The upper tray of a hospital delivery robot is a steel frame with a plastic liner on top. This piece closes it from below and forms its visible rim. It carries no goods, but is wiped daily. 300 a year.

Datum: the tray's centre, on the frame's underside; x forward, y left, in mm.

- Screws go up into the frame at (±349.5, ±100), 4.2 diameter.
- Four uprights, 25.4 diameter, pass through at (±345, ±217). It is slid up over them from their lower ends.
- The liner's flange, 736 x 480 with 23 mm corners, has its top 59.5 up. Leave a sealant joint of about 2 round it.
- A flat hanger, 6.35 x 56, passes down at x 359 to 365.4, centred on y −80.
- A cable grommet needs a 12 hole at (329, −80).
- Within 800 x 540.

The rim is what people see and touch, so it should be one smooth piece without seams. It is thermoformed from 4 mm ABS sheet in a hollow tool, which shapes the outer face, then routed. The pan has 1.4 times the area of its opening, so the sheet thins to 4 / 1.4 = 2.9 mm on average, close to the 3 mm drawn; 3 mm sheet would leave only 2.1 mm.

At the rim the pan is 746 x 490 mm with 28 mm corners. Less the walls, that leaves the 2 mm joint round the liner. It is 63 mm deep, so the rim stands 0.5 mm above the liner's flange and the sealant can be struck off against it. The walls lean by 2° to leave the tool, and the lower edge is rounded to 6 mm.

The holes for the uprights are 28 mm. The 1.3 mm all round lets the pan slide up the legs, and takes its growth with heat.

The hanger passes so near the end that its slot, 8.35 x 60 mm, runs into the rounded edge. The router therefore cuts 6 mm deep there.

The model, in CadQuery:

```python
"""Upper pan. z = 0 is its own underside, 3 mm below the brief's datum on the frame's underside."""

import cadquery as cq

THICK = 6.35
WALL = 3
EDGE_R = 6
CORNERS = [(1, 1), (1, -1), (-1, 1), (-1, -1)]


def four(x, y):
    return [(sx * x, sy * y) for sx, sy in CORNERS]


POST_X = 345
POST_Y = 217
TRAY_H = 63
TRAY_DRAFT = 2
TRAY_R = 28
TRAY_L, TRAY_W = 2 * (POST_X + TRAY_R), 2 * (POST_Y + TRAY_R)
POST_HOLE = 28
RAIL = 19.05
END_RAIL_X = 349.5
PAN_SCREW_Y = 100
SCREEN_Y = -80
HANGER_X, HANGER_W = END_RAIL_X + RAIL / 2, 56  # lap-welded to the front rail of the upper tray
HANGER_SLOT = (THICK + 2, HANGER_W + 4, 2)
LEAD_AT = (329, SCREEN_Y)
LEAD_D = 12


def inset(size, by):
    """A rounded rectangle (length, width, radius) moved in all round."""
    return (size[0] - 2 * by, size[1] - 2 * by, size[2] - by)


def tub(size, rim, bottom, draft, edge):
    """A drafted block with a rounded rectangle at its rim and a rounded edge at its closed end."""
    length, width, radius = size
    outline = cq.Sketch().rect(length, width).vertices().fillet(radius)
    return (
        cq.Workplane("XY")
        .workplane(offset=rim)
        .placeSketch(outline)
        .extrude(bottom - rim, taper=draft)
        .faces("<Z")
        .edges()
        .fillet(edge)
    )


PAN_SCREWS = four(END_RAIL_X, PAN_SCREW_Y)
PAN_HOLES = {"the screws": (PAN_SCREWS, 5)}
UPPER_PAN_HOLES = {"the hoops": (four(POST_X, POST_Y), POST_HOLE), "the screen lead": ([LEAD_AT], LEAD_D), **PAN_HOLES}
HANGER_AT = (HANGER_X + THICK / 2, SCREEN_Y)

# An open shell of even wall
TRAY = (TRAY_L, TRAY_W, TRAY_R)
pan = tub(TRAY, TRAY_H, 0, TRAY_DRAFT, EDGE_R).cut(
    tub(inset(TRAY, WALL), TRAY_H, WALL, TRAY_DRAFT, EDGE_R - WALL)
)

for places, d in UPPER_PAN_HOLES.values():
    pan = pan.cut(cq.Workplane("XY").pushPoints(places).circle(d / 2).extrude(WALL))

slot_l, slot_w, slot_r = HANGER_SLOT
hanger_slot = (
    cq.Workplane("XY", origin=(*HANGER_AT, 0))
    .box(slot_l, slot_w, EDGE_R, centered=(True, True, False))
    .edges("|Z")
    .fillet(slot_r)
)

result = pan.cut(hanger_slot)
```
